A strip is wanted that presses a 3 mm rubber squeegee blade evenly against its curved wall, which stands behind the blade and starts 15 mm above the floor. The blade's front face follows a radius of 845 mm over ±24.2°; the blade is 36 mm high from the floor, with inlet notches up to 7.5 mm high in its lower edge that must stay open. Eight M4 countersunk screws, 25 mm above the floor and 6.3° apart, pull the strip home from the front, and their heads may not stand out. In use the whole squeegee sinks 2.5 mm towards a wet and gritty floor. Build rate: 200 machines a year, one strip each.

The screws are 93 mm apart along the arc, and the strip has to press on the rubber between them as well. That asks for stiffness, and the flush heads ask for depth: an M4 countersunk head is 2.5 mm deep. Sheet of 3.04 mm serves both.

5052 aluminium is light, rolls easily to the radius and is anodised against detergent. The blank is laser-cut, rolled, then countersunk to 9 mm, so that the cones' axes meet at the centre of the arc.

Its lower edge lies 8 mm above the floor. That is just over the notches, so none is covered, and 5.5 mm remain when the squeegee sinks. The upper edge is at 37 mm, 1 mm above the rubber, so the blade is gripped from the wall's lower edge, at 15 mm, to its top at 36 mm. Between 8 and 15 mm the strip only stands in front of the rubber, which is free to fold back there with the lip.

The model, in FreeCAD:

```python
"""Front band."""

import math
import FreeCAD as App
import Part
from FreeCAD import Vector


def sin(degrees):
    return math.sin(math.radians(degrees))


def cos(degrees):
    return math.cos(math.radians(degrees))


SHEET = 3.04
CLEAR = {3: 3.4, 4: 4.5, 5: 5.5, 6: 6.6, 8: 9}
ARC_HALF = 24.2
FRONT_BLADE_R, BLADE_H, BAND_Z = 845, 36, 8
BEAM_R = FRONT_BLADE_R - SHEET
CLAMP_Z = 25
CLAMP_AT = [6.3 * (k + 0.5) for k in range(-4, 4)]


def radial(turn, radius, z=CLAMP_Z):
    return Vector(radius * sin(turn), radius * cos(turn), z)


def arc_strip(radius, t, z0, z1, half):
    """A curved strip, half degrees to each side."""
    centre, up = Vector(0, 0, z0), Vector(0, 0, 1)
    section = Part.Wire([
        Part.makeCircle(radius + t, centre, up, 90 - half, 90 + half),
        Part.makeLine(radial(-half, radius + t, z0), radial(-half, radius, z0)),
        Part.makeCircle(radius, centre, up, 90 - half, 90 + half),
        Part.makeLine(radial(half, radius, z0), radial(half, radius + t, z0)),
    ])
    return Part.Face(section).extrude(Vector(0, 0, z1 - z0))


def countersink_hole(turn, start, radius, sink_radius, depth):
    """A screw hole with a 90 degree countersink, outwards from the radius start."""
    corners = [(0, 0), (sink_radius, 0), (radius, sink_radius - radius), (radius, depth), (0, depth), (0, 0)]
    profile = Part.Face(Part.makePolygon([radial(turn, start + d, CLAMP_Z + r) for r, d in corners]))
    return profile.revolve(radial(turn, start), radial(turn, 1, 0), 360)


band = arc_strip(BEAM_R, SHEET, BAND_Z, BLADE_H + 1, ARC_HALF)
for turn in CLAMP_AT:
    band = band.cut(countersink_hole(turn, BEAM_R - 0.5, CLEAR[4] / 2, 5, 2 * SHEET))

result = band
Part.show(result)
```
